Please design the part between a servo motor and a strain wave reducer's housing. Every robot has two, so 4,000 a year.

Datum: the housing's end face.
- The housing has a Ø70 mouth, at least 3 mm deep, with an O-ring round it, and four M4 threads on Ø83, at 0° and every 90°.
- The motor's flange must lie exactly 14 mm from the datum, or its shaft puts the wave generator in the wrong place. It has a Ø50 spigot 3 mm long and four M4 clearance holes on Ø70, at 45° and every 90°.
- The finished drive is lowered through a Ø92 hole, motor first.

Motor torque is about 2 N m at the joint's peak; the two motors weigh 1.3 and 0.9 kg, and the lighter one swings with the arm. The reducer is full of grease, none of which may creep out along the motor. The motor's heat should find its way into the housing.

Two centrings on one axis and a fixed distance between two faces make this a turned part. Aluminium 6061-T6 leads the motor's heat on.

The disc is Ø91, which passes the Ø92 hole, and 14 mm thick, as the shaft demands. A Ø70 spigot, 2.5 mm long, enters the 3 mm mouth without touching its floor. The Ø50 bore takes the motor's spigot.

The two screw circles are turned by 45° to each other, so they don't meet. The outer four are 4.5 mm clearance holes; a 7 mm head on Ø83 ends at Ø90, just inside the rim. The inner four are M4 threads, 8.5 mm deep and blind, so no grease escapes through them.

At the motor's face the bore has a groove 2.2 mm wide and 1.2 deep. A 1.5 mm O-ring is squeezed there by 20%. On the other side the plain face closes the housing's own O-ring.

CAD program (build123d, mm):

```python
"""Motor adapter. z = 0 is the seat of the joint's bearing: the housing's end face, the datum, lies at z = -42.5, and the motor's flange 14 below it."""

import math
from build123d import *

FIT = 0.02  # play of a pilot, taken off the shaft
LEAD_IN = 0.5
PITCH = {3: 0.5, 4: 0.7, 5: 0.8, 8: 1.25}
CLEAR = {3: 3.4, 4: 4.5, 5: 5.5, 8: 9}
HOUSING_END = -42.5
ADAPTER_D, ADAPTER_T, ADAPTER_PILOT, ADAPTER_PILOT_L, ADAPTER_PCD = 91, 14, 70, 2.5, 83
O_RING_WIDTH = 2.2
O_RING_DEPTH = 1.2
MOTOR_SEAT = HOUSING_END - ADAPTER_T
LARGE_FRAME = dict(side=60, flange=7, pilot=50, pilot_l=3, pcd=70, screws=4, shaft=14, encoder=24)
DOWN = (Align.CENTER, Align.CENTER, Align.MAX)
FLIP = Rot(0, 180, 0)


def polar(radius, angle, centre=(0, 0)):
    return centre[0] + radius * math.cos(math.radians(angle)), centre[1] + radius * math.sin(math.radians(angle))


def circle_of(pcd, count, start=0, centre=(0, 0)):
    return [polar(pcd / 2, start + 360 * k / count, centre) for k in range(count)]


def below(points, z):
    return [Pos(x, y, z) * FLIP for x, y in points]


def bore(places, d, depth, mode=Mode.SUBTRACT):
    with Locations(*places):
        Cylinder(d / 2, depth, align=DOWN, mode=mode)


def tap(places, d, depth):
    """A blind thread; the tap drill goes three pitches deeper."""
    bore(places, d, depth)
    bore(places, d - PITCH[d], depth + 3 * PITCH[d])


def broken(corners):
    """A turned outline (r, z); a corner with a third number is chamfered by that much."""
    points = []
    for k, (r, z, *size) in enumerate(corners):
        for other in (corners[k - 1], corners[(k + 1) % len(corners)]) if size else ():
            far = math.dist((r, z), other[:2])
            points.append((r + (other[0] - r) * size[0] / far, z + (other[1] - z) * size[0] / far))
        if not size:
            points.append((r, z))
    return points


def half_section(corners):
    with BuildSketch(Plane.XZ) as section:
        Polygon(*broken(corners), align=None)
    return section.sketch


ADAPTER_HOLES = circle_of(ADAPTER_PCD, 4)


def motor_holes(frame):
    return circle_of(frame["pcd"], frame["screws"], 45)


def adapter_outline():
    hole, pilot, top = LARGE_FRAME["pilot"] / 2, (ADAPTER_PILOT - FIT) / 2, HOUSING_END + ADAPTER_PILOT_L
    return [(hole, top, LEAD_IN), (pilot, top, LEAD_IN), (pilot, HOUSING_END), (ADAPTER_D / 2, HOUSING_END), (ADAPTER_D / 2, MOTOR_SEAT, LEAD_IN),
            (hole + O_RING_WIDTH, MOTOR_SEAT), (hole + O_RING_WIDTH, MOTOR_SEAT + O_RING_DEPTH), (hole, MOTOR_SEAT + O_RING_DEPTH, 0.3)]


with BuildPart() as adapter:
    revolve(half_section(adapter_outline()), axis=Axis.Z)
    bore(below(ADAPTER_HOLES, MOTOR_SEAT), CLEAR[4], ADAPTER_T)
    tap(below(motor_holes(LARGE_FRAME), MOTOR_SEAT), 4, 8.5)

result = adapter.part
```
